- Front cover of a robot's control box. Students should see the circuit boards but not touch them.
- Datum: middle of the box's front; x to the right, y up.
- Opening: x = ±116, from y = -46.5 to 40. The cover lies inside it, flush with the front edge, which is 3 mm in front of the spacers' ends.
- Fixing: four M3 spacers at x = ±105, y = -38 and 32.
- Air: about 5 W of heat leaves through four 9 mm holes in the box's top. The cover must let in as much air, low down.
- Finger pressure only; room temperature. It comes off for service.
- 10 a year.

The cover has to be clear, flat and easy to replace, so it is laser-cut from 3 mm acrylic sheet with no further forming. That thickness fills the space between spacers and front edge.

It measures 231 by 85.5 mm, which leaves 0.5 mm all round. The corners are rounded to 2 mm. Four 3.4 mm holes take the M3 screws; their centres are 7.5 mm or more from an edge, so the acrylic isn't weak there.

Eight slots, 12 by 3 mm, lie in a row 3.5 mm above the lower edge. Together they open about 270 mm², slightly more than the 254 mm² of the holes in the top. Air enters low, passes the boards and leaves above, without a fan. At 3 mm wide the slots keep fingers out.

The model, in CadQuery:

```python
"""Window."""

import cadquery as cq

CASE_LENGTH = 235
CASE_HEIGHT = 96
CASE_SHEET = 1.52
CASE_LIP = 8
WINDOW_THICK = 3
WINDOW_GAP = 0.5
WINDOW_SLOTS = (8, 18, 12, 3)  # count, pitch, length and width
PILLARS = [(x, y) for x in (-105, 105) for y in (-38, 32)]
CLEAR = {3: 3.4, 4: 4.5, 5: 5.5, 6: 6.6, 8: 9}  # clearance holes
WINDOW_X = CASE_LENGTH / 2 - CASE_SHEET - WINDOW_GAP
WINDOW_Y = (CASE_SHEET + WINDOW_GAP - CASE_HEIGHT / 2, CASE_HEIGHT / 2 - CASE_LIP - WINDOW_GAP)
WINDOW_SLOT_Y = WINDOW_Y[0] + 5

count, pitch, length, width = WINDOW_SLOTS
slots = (
    cq.Workplane("XY", origin=(0, WINDOW_SLOT_Y, 0))
    .rarray(pitch, 1, count, 1)
    .slot2D(length, width)
    .extrude(WINDOW_THICK)
)
pillar_holes = cq.Workplane("XY").pushPoints(PILLARS).circle(CLEAR[3] / 2).extrude(WINDOW_THICK)

result = (
    cq.Workplane("XY", origin=(0, sum(WINDOW_Y) / 2, 0))
    .rect(2 * WINDOW_X, WINDOW_Y[1] - WINDOW_Y[0])
    .extrude(WINDOW_THICK)
    .edges("|Z")
    .fillet(2)
    .cut(pillar_holes)
    .cut(slots)
)
```
